An artificial hand's rigid palm shell is smooth nylon and lets water in at its edges. It needs a soft outer layer that grips and also seals. Positions are from the centre of the wrist face: x toward the thumb, y toward the fingertips, z out of the palm (mm).

- The shell's lower rim is at z -0.1; the back cover's edge faces it at z -0.9.
- The thumb swings in a well in the shell, open to the side. The well's walls end at z -0.1 too, over a metal floor at z -0.9. Along the open side a foam strip lies between the floor's edge and the back cover.
- Four finger housings cross the seam at the front. Each wears a foam gasket 1.5 mm thick, which the covers squeeze to 1.05 mm.
- The shell has nine 2.4 mm through holes in its roof.
- A round-topped opening, 5.4 in radius about x 17, z 10, faces a metal wall at y 30.
- A cable duct ends at the front face of a metal post, y 60.8, 8 wide about x 17.
- Objects of up to 1.5 kg are gripped against it; rain and splashes are normal.
- The shell comes off for repairs, so the seals must part cleanly.
- 120 a year.

Grip and sealing both ask for a soft rubber, so one silicone piece does both jobs. It is cast cold in a mould round the primed shell. That suits 120 a year and gives a skin that can't shift.

The skin is 0.8 mm thick over the palm. It fills the nine holes, and these plugs key it against sliding.

At the lower edge it turns in under the rim as a lip 1.0 mm high. The gap there is 0.8 mm, so closing the covers squeezes it by a fifth, and the lip needs no separate gasket. Under the well's walls it presses on the metal floor in the same way. The four finger housings and the well's open side interrupt the lip; there the housings' foam gaskets and the floor's foam strip seal, and must not be left out. Round the opening a bead 1.2 mm wide reaches to y 29.8, 0.2 mm past the metal wall's face. A second bead at the duct's mouth presses on the post by the same 0.2 mm. All three seals only touch their neighbours, so they part when the shell is lifted.

The part in build123d (millimetres):

```python
"""Palm skin."""

from bisect import bisect
from functools import cache
from itertools import accumulate
from math import cos, dist, pi, radians, sin
from build123d import *

PRINT_PLAY = 0.3  # of metal in a printed hole or slot
MODULE = 0.5
TEETH = 25
WORM_PITCH_D = 6
PITCH_R, WHEEL_R, WHEEL_ROOT_R = (MODULE * (TEETH + more) / 2 for more in (0, 2, -2.5))
CENTRES = PITCH_R + WORM_PITCH_D / 2
HOUSING_W = 10.4
DRUM_R = 7
BARREL_BOTTOM = -CENTRES - HOUSING_W / 2
BARREL_CHAMFER, CHIN = 2.6, (3, -11.8)
CAP_T = 0.3
TAIL_TOP = 0.2
FINGER_PITCH, LITTLE_X, KNUCKLE_Z = 18.3, -27, 1
SHORT, MEDIUM, LONG = (25, 29), (29.5, 36), (32, 39)  # knuckle to middle joint, middle joint to tip
FINGERS = {  # size, knuckle's y, fan, flexion as drawn
    "little": (SHORT, 98, 8.5, 8), "ring": (MEDIUM, 99, 5, 7), "middle": (LONG, 100, 0.5, 10), "index": (MEDIUM, 101.5, -4.5, 11)}
TANG_END = 16
SKIN_T = 1.2
SKIN_ANCHOR = (2.4, TANG_END + 3.6)  # diameter of the holes through which the silicone locks to the shell; the second number is not used here
ROOT_HALF = 7.7
HOOD_TOP = 8.8
ROOT_EAR_R = 6.8
SLOT_FLOOR, CLEFT_W, CLEFT_Y = -5.3, 4, 0.5
SWING_X = 17
SWING_Z = 10
THUMB_Y = 48
THUMB_WALL = 1
SWING_WORM_Y = 24
BASE_FACE = 30
BASE_BOSS_R = 8.4
BASE_BACK = SWING_WORM_Y - HOUSING_W / 2
POST_Y = (56.8, 60.8)
POST_R = 4
RAIL_X = (9, 15)
RAIL_STEP = (50, 4)
PALM_ROWS = [  # y, x from and to, z from and to, z of the widest line, fullness: little-finger side, thumb side, back
    (11.7, -25.2, 25.4, -25.3, 25.3, 0, 2, 2, 2), (19, -25.6, 29.8, -24.6, 25, 1, 2.1, 2.6, 2.4), (31, -29, 35.6, -23.5, 25.4, 2, 2.1, 4.6, 3),
    (46, -32.5, 37.4, -22.6, 22.6, 1, 2.2, 3.8, 3.5), (62, -34.7, 38, -21.6, 17, -2, 2.6, 3, 3.8), (78, -35.7, 37.7, -19.4, 14.2, -3, 3, 3, 4),
    (90, -35.8, 37.4, -17.4, 12.4, -4, 3.2, 3.2, 4), (99, -35.6, 36.8, -16.4, 5, -5.5, 4, 4, 4), (104.5, -35.2, 36.2, -15.8, -0.6, -7.5, 4, 4, 4),
    (108.6, -33.8, 34.8, -13.6, -4.4, -8.5, 4, 4, 4)]
KNUCKLE_SKEW, SKEW_FROM = 0.064, 50  # the knuckle row advances toward the index finger
PALM_WALL = 1.8
PALM_SKIN_T = 0.8
SEAM_Z = -0.9
PALM_ROOF, ROOF_START = 3.3, 6.2  # the palm's wall, with its skin, above that height; only the skirt beside chassis and swing motor is thin
SEAL_LIP, SEAL_SQUEEZE = 0.8, 0.2  # the skin turns in under the palm cover's rim, and is the seam's gasket
PALM_ANCHORS = [(x, y) for x in (-16, -4) for y in (20, 50, 78)] + [(12, 20), (10, 78), (26, 80)]
GASKET_T, GASKET_FITTED, GASKET_Y = 1.5, 1.05, -HOOD_TOP - 0.5  # closed-cell EPDM round each knuckle housing and along the well's floor, which the covers squeeze by 30%
PALM_RIM = (46.4, 13.4)  # bore and end of the rim inside the covers' wrist edge
RECESS_X, RECESS_Y, RECESS_CENTRES, RECESS_FLARE_R = (3.5, 45), (29, 69), (14, 24), 14  # upright walls that clear the thumb's whole sweep
RIM_BLEND = (8, 5)  # width and depth over which the palm rolls into the well in front of the thumb
ARCH_R, ARCH_END, HOOD_R = 5.4, 39, (9.6, 16)  # way for the spindle, and the cone that shuts off the swing drive
HOOD_FACE, BEAD_W = BASE_FACE + PRINT_PLAY + THUMB_WALL, 1.2  # the skin lines the arch with a bead
DUCT_MOUTH, DUCT_L, DUCT_DROP = POST_Y[1] - SEAL_SQUEEZE, 11, 6  # covers the thumb's harness from the post to the well's front wall
COVER_SCREWS = [(-23, 38), (28.5, 27.3), (-15.9, 82.5), (18.2, 84.5)]
COVER_BOSS_D = 5.8
CHASSIS_TOP = 3.2
FLOOR_UNDER = -2.9
HEEL_TOP = -4.8
DAM_X = (0, 2.2)
PALM_POSTS, PALM_POST_D = [(sum(DAM_X) / 2, y) for y in (33, 62)], 5  # the palm cover's roof stands on the chassis's middle rib


def polar(r, angle, about=(0, 0)):
    return about[0] + r * cos(radians(angle)), about[1] + r * sin(radians(angle))


def across(y):
    """The plane square to the hand's length at y; a sketch on it reads (x, z), and its normal points to the wrist."""
    return Plane.XZ.offset(-y)


def outline(points, radius=0):
    """A polygon face, its corners rounded by radius; a point's third number is its own radius."""
    with BuildSketch(mode=Mode.PRIVATE) as sketch:
        area = sum(a[0] * b[1] - a[1] * b[0] for a, b in zip(points, [*points[1:], points[0]]))
        Polygon(*[p[:2] for p in points[::1 if area > 0 else -1]], align=None)
        for p in points:
            if r := p[2] if len(p) > 2 else radius:
                fillet(sketch.vertices().sort_by_distance((p[0], p[1], 0))[0], r)
    return sketch.sketch.face()


def block(x0, x1, y0, y1, z0, z1):
    return Solid.make_box(x1 - x0, y1 - y0, z1 - z0, Plane((x0, y0, z0)))


def rod_y(d, y0, y1, x=0, z=0):
    return Solid.make_cylinder(d / 2, y1 - y0, Plane((x, y0, z), z_dir=(0, 1, 0)))


def rod_z(d, z0, z1, x=0, y=0):
    return Solid.make_cylinder(d / 2, z1 - z0, Plane((x, y, z0)))


def turned(profile):
    """A solid of revolution about z from (diameter, z) points."""
    return Solid.revolve(Plane.XZ * outline([(d / 2, z) for d, z in profile]), 360, Axis.Z)


def section(y, x0, x1, z0, z1, mid, n_left, n_right, n_back, skew=0, count=8):
    """A closed curve across y, widest at height mid; fullness 2 is an ellipse, 6 nearly square."""
    points = []
    for quarter, (n, high) in enumerate(((n_back, mid - z0), (n_right, z1 - mid), (n_left, z1 - mid), (n_back, mid - z0))):
        fine = []
        for k in range(91):
            c, s = polar(1, 90 * (quarter - 1) + k)
            r = (abs(c) ** n + abs(s) ** n) ** (-1 / n)
            x = (x0 + x1) / 2 + (x1 - x0) / 2 * r * c
            fine.append(Vector(x, y + skew * x, mid + high * r * s))
        run = [0, *accumulate((b - a).length for a, b in zip(fine, fine[1:]))]
        for k in range(count):
            i = bisect(run, at := run[-1] * k / count) - 1
            points.append(fine[i] + (fine[i + 1] - fine[i]) * ((at - run[i]) / (run[i + 1] - run[i])))
    return Wire([Edge.make_spline(points, periodic=True, parameters=list(range(len(points) + 1)))])


def even(rows, count, place):
    """Rows at even steps along the skin, on curves through the given ones that never overshoot: a loft through uneven sections bulges."""
    steps = [dist(place(a), place(b)) for a, b in zip(rows, rows[1:])]
    rates = [[(v - u) / step for u, v in zip(a, b)] for a, b, step in zip(rows, rows[1:], steps)]
    slopes = [rates[0], *([2 * p * q / (p + q) if p * q > 0 else 0 for p, q in zip(a, b)] for a, b in zip(rates, rates[1:])), rates[-1]]
    run, spaced = [0, *accumulate(steps)], []
    for i in range(count):
        k = min(bisect(run, s := run[-1] * i / (count - 1)), len(steps)) - 1
        t, h = (s - run[k]) / steps[k], steps[k]
        spaced.append([(1 + 2 * t) * (1 - t) ** 2 * a + t * (1 - t) ** 2 * h * p + t * t * (3 - 2 * t) * b + t * t * (t - 1) * h * q
                       for a, b, p, q in zip(rows[k], rows[k + 1], slopes[k], slopes[k + 1])])
    return spaced


KNUCKLES = [Pos(LITTLE_X + k * FINGER_PITCH, y, KNUCKLE_Z) * Rot(0, 0, fan) for k, (_, y, fan, _) in enumerate(FINGERS.values())]
CLEFTS = [tuple((a.position + b.position) / 2)[:2] for a, b in zip(KNUCKLES, KNUCKLES[1:])]


def palm_body(wall=0):
    """The palm's outside, or with a wall the room in it."""
    wires = []
    for k, (y, x0, x1, z0, z1, *rest) in enumerate(even(PALM_ROWS, 20, lambda row: (row[0], row[4]))):
        skew = KNUCKLE_SKEW * sin(pi / 2 * min(max((y - SKEW_FROM) / 40, 0), 1)) ** 2
        wires.append(section(y - (wall / 3 if k == 0 else 0), x0 + wall, x1 - wall, z0 + wall, z1 - wall, *rest, skew))
    return Solid.make_loft(wires)


def round_top(r):
    """An upright outline, in (x, z), whose top is round about the thumb's spindle."""
    return outline([(SWING_X - r, HEEL_TOP), (SWING_X + r, HEEL_TOP), (SWING_X + r, SWING_Z + r, r - 0.2), (SWING_X - r, SWING_Z + r, r - 0.2)])


def harness_duct(inset=0):
    """Begins as the post's outline, and falls toward the fingers to pass under the well's rim"""
    return Solid.extrude(across(DUCT_MOUTH) * round_top(POST_R - inset), (0, DUCT_L, -DUCT_DROP))


def thumb_recess(grow=0):
    """The oval well in which the thumb's root swings; its front wall rounds off into the side of the hand."""
    near_x, far_x = RECESS_CENTRES
    near, far = THUMB_Y - RECESS_Y[0] + grow, RECESS_Y[1] - THUMB_Y + grow
    left, flare, flare_y = RECESS_X[0] - grow, RECESS_FLARE_R - grow, RECESS_Y[1] + RECESS_FLARE_R
    with BuildPart(mode=Mode.PRIVATE) as well:
        with BuildSketch(Plane.XY.offset(FLOOR_UNDER)):
            with BuildLine():
                CenterArc((far_x, flare_y), flare, 270, 90)
                EllipticalCenterArc((far_x, THUMB_Y), far_x - left, far, start_angle=90, arc_size=90)
                EllipticalCenterArc((near_x, THUMB_Y), near_x - left, near, start_angle=180, arc_size=90)
                Polyline((near_x, THUMB_Y - near), (RECESS_X[1], THUMB_Y - near), (RECESS_X[1], flare_y), (far_x + flare, flare_y))
            make_face()
        extrude(amount=40)
        crown, foot = HOOD_FACE - grow, RECESS_Y[0] - 0.1 - grow
        add(Pos(SWING_X, 0, SWING_Z) * Rot(-90, 0, 0) * Rot(0, 0, 90) * turned([(0, foot), (2 * HOOD_R[1], foot), (2 * HOOD_R[0], crown), (0, crown)]), mode=Mode.SUBTRACT)
        add(block(SWING_X, RECESS_X[1], foot, crown, -5, CHASSIS_TOP + THUMB_WALL - grow), mode=Mode.SUBTRACT)  # sill over the chassis's screw pad
    return well.part


@cache
def rim_blend(inset):
    """What is taken off the well's rim: most in front of the thumb, fading toward the side of the hand and toward the wrist."""
    (near_x, far_x), (width, depth), palm, sections = RECESS_CENTRES, RIM_BLEND, palm_body(inset), []
    rim = Wire([Edge.make_ellipse(x - RECESS_X[0], abs(y - THUMB_Y), Plane((x, THUMB_Y, 0)), *arc) for x, y, arc in ((far_x, RECESS_Y[1], (90, 180)), (near_x, RECESS_Y[0], (180, 235)))]
               + [Edge.make_circle(RECESS_FLARE_R, Plane((far_x, RECESS_Y[1] + RECESS_FLARE_R, 0)), 270, 295)])

    def on_palm(point, above):
        return max((hit for hit, _ in palm.find_intersection_points(Axis(point, (0, 0, 1)))), key=lambda hit: hit.Z) + (0, 0, above)

    for k in range(13):
        edge, out = rim @ (k / 12), (rim % (k / 12)).cross(Vector(0, 0, 1))
        out *= 1 if out.dot(edge - (SWING_X, THUMB_Y, 0)) > 0 else -1
        drop = (depth + inset / 2) * (1 - (k / 6 - 1) ** 2)
        curve = [on_palm(edge + out * (share * width - 0.4), 0.1 - drop * (1 - share) ** 3) for share in (0, 0.2, 0.5, 1)]
        sections.append(Wire([Edge.make_spline(curve, parameters=[0, 0.3, 0.6, 1]), *Wire.make_polygon([curve[0], *(p + (0, 0, 2 * depth) for p in curve[::3]), curve[-1]], close=False).edges()]))
    return Solid.make_loft(sections)


def housing_section(grow=0):
    """The knuckle housing's outline where it passes the covers."""
    side, top, bottom, corner = HOUSING_W / 2 + grow, TAIL_TOP + grow, BARREL_BOTTOM - grow, BARREL_CHAMFER + grow * (2 - 2 ** 0.5)
    half = [(side - corner, bottom), (side, bottom + corner), (side, top)]
    return outline(half + [(-x, z) for x, z in half[::-1]], grow)


def finger_slots():
    """Room for each finger's root and its housing; the outer two are open sideways."""
    half, slots = ROOT_HALF + 0.4, []
    for k, knuckle in enumerate(KNUCKLES):
        x0, x1 = -half - 5 * (k == 0), half + 5 * (k == len(KNUCKLES) - 1)
        with BuildPart(mode=Mode.PRIVATE) as slot:
            with BuildSketch(Plane.YZ.offset(x0)):
                add(outline([(-HOOD_TOP - 0.5, SLOT_FLOOR, 2), (20, SLOT_FLOOR), (20, 25), (-HOOD_TOP - 0.5, 25)]))
                Circle(ROOT_EAR_R + 0.4)
            extrude(amount=x1 - x0)
        with BuildPart(mode=Mode.PRIVATE) as barrel:
            side, bottom, front = HOUSING_W / 2 + 0.3, BARREL_BOTTOM - 0.3, DRUM_R + CAP_T + 0.3
            with BuildSketch(Plane.YZ):
                add(outline([(-16, TAIL_TOP + 0.2), (-16, bottom), (CHIN[0] + 0.2, bottom), (front, CHIN[1] - 0.2), (front, TAIL_TOP + 0.2)]))
            extrude(amount=side, both=True)
            with BuildSketch(across(front + 1)):
                add(barrel_chamfers(side, bottom))
            extrude(amount=30, mode=Mode.SUBTRACT)
            with BuildSketch(across(GASKET_Y + 0.2)):  # the gasket's seat
                add(housing_section(GASKET_FITTED))
            extrude(amount=GASKET_T + 0.4)
        slots += [knuckle * slot.part, knuckle * barrel.part]
    for x, y in CLEFTS:
        slots.append(Solid.extrude(Pos(x, y, -25) * outline([(-CLEFT_W / 2, CLEFT_Y, 1.8), (CLEFT_W / 2, CLEFT_Y, 1.8), (CLEFT_W / 2, 7.6, 3), (6, 11), (-6, 11), (-CLEFT_W / 2, 7.6, 3)]), (0, 0, 50)))
    return slots


def knuckle_line(y, right, left):
    """Plan points at y in each finger's frame, from x = right beside the index to x = left beside the little finger."""
    def at_x(x, a, b):
        return x, a[1] + (b[1] - a[1]) * (x - a[0]) / (b[0] - a[0])

    points = [tuple((knuckle * Pos(side * ROOT_HALF, y, 0)).position)[:2] for knuckle in KNUCKLES[::-1] for side in (1, -1)]
    return [at_x(right, *points[:2]), *points[1:-1], at_x(left, *points[-2:])]


def palm_room(wall, kept):
    """The room in a cover, up to the knuckles, without the wrist's rim and the other solids that are kept."""
    line = knuckle_line(-HOOD_TOP - 1.8, 50, -50)
    with BuildPart(mode=Mode.PRIVATE) as room:
        add(palm_body(wall))
        with BuildSketch():
            add(outline([*line, (-50, 130), (50, 130)]))
        extrude(amount=40, both=True, mode=Mode.SUBTRACT)
        for solid in (rod_y(70, 0, PALM_RIM[1]) - rod_y(PALM_RIM[0], 0, PALM_RIM[1]), *kept):
            add(solid, mode=Mode.SUBTRACT)
    return room.part


def arch(grow, bottom):
    """The way through the well's rear wall for the thumb's spindle and rail."""
    left, right, crown, rail, knee = SWING_X - ARCH_R - grow, SWING_X + ARCH_R + grow, SWING_Z + ARCH_R + grow, RAIL_X[0] - PRINT_PLAY - grow, RAIL_STEP[1] + PRINT_PLAY + 0.4 * grow
    return outline([(rail, bottom), (right, bottom), (right, crown, 5 + grow), (left, crown, 5 + grow), (left, knee + left - rail), (rail, knee)])


def arch_bead():
    """The skin's bead round the arch, which presses on the thumb base"""
    bead = across(HOOD_FACE) * (arch(BEAD_W, SEAM_Z - SEAL_SQUEEZE) - arch(0, -5)).face()
    return Solid.extrude(bead, (0, BASE_FACE - SEAL_SQUEEZE - HOOD_FACE, 0))


@cache
def palm_hollows():
    """Inside the palm cover: its room, the duct, the relief over the thumb base's boss, and the arch over the thumb's spindle"""
    roof = block(-50, 50, PALM_RIM[1], 130, ROOF_START, 40) - palm_body(PALM_ROOF)
    posts = [rod_z(d, CHASSIS_TOP, 40, *at) for d, places in ((COVER_BOSS_D, COVER_SCREWS), (PALM_POST_D, PALM_POSTS)) for at in places]
    return [palm_room(PALM_WALL, [roof, thumb_recess(THUMB_WALL), rim_blend(PALM_WALL), *posts]), harness_duct(THUMB_WALL),
            Solid.extrude(across(SWING_WORM_Y) * round_top(BASE_BOSS_R + PRINT_PLAY), (0, BASE_BACK - PRINT_PLAY - SWING_WORM_Y, 0)),
            Solid.extrude(across(ARCH_END) * arch(0, -5), (0, BASE_FACE - 2.5 - ARCH_END, 0))]


def palm_side(inset, bottom):
    """The palm above bottom, still solid, with the fingers' slots and the thumb's well."""
    with BuildPart(mode=Mode.PRIVATE) as side:
        add(palm_body(inset))
        add(block(-50, 50, PALM_ROWS[0][0], 130, bottom, 40), mode=Mode.INTERSECT)
        for solid in (*finger_slots(), thumb_recess() - harness_duct(), rim_blend(inset)):
            add(solid, mode=Mode.SUBTRACT)
    return side.part


def palm_anchors():
    """Where the skin locks through the cover, runs down the clefts to its lip, and ends the duct in a bead that presses on the post"""
    return [*[rod_z(SKIN_ANCHOR[0], CHASSIS_TOP, 40, *at) for at in PALM_ANCHORS], *[block(x - CLEFT_W, x + CLEFT_W, y + CLEFT_Y - SKIN_T, y + 10, -5, 40) for x, y in CLEFTS],
            block(SWING_X - POST_R - 1, SWING_X + POST_R + 1, POST_Y[0], POST_Y[1] + BEAD_W, -5, SWING_Z + POST_R + 0.5)]


def barrel_chamfers(side, bottom):
    return [outline([(s * (side + 1), bottom + BARREL_CHAMFER + 1), (s * (side - BARREL_CHAMFER - 1), bottom - 1), (s * (side + 1), bottom - 1)]) for s in (-1, 1)]


with BuildPart() as skin:
    add(palm_side(0, SEAM_Z - SEAL_SQUEEZE))
    with BuildPart(mode=Mode.SUBTRACT):
        add(palm_body(PALM_SKIN_T))
        split(bisect_by=Plane.XY.offset(SEAM_Z + SEAL_LIP), keep=Keep.TOP)
        add(rim_blend(PALM_SKIN_T), mode=Mode.SUBTRACT)
        add(palm_anchors(), mode=Mode.SUBTRACT)
    for solid in palm_hollows():
        add(solid, mode=Mode.SUBTRACT)
    add(arch_bead())

result = skin.part
```
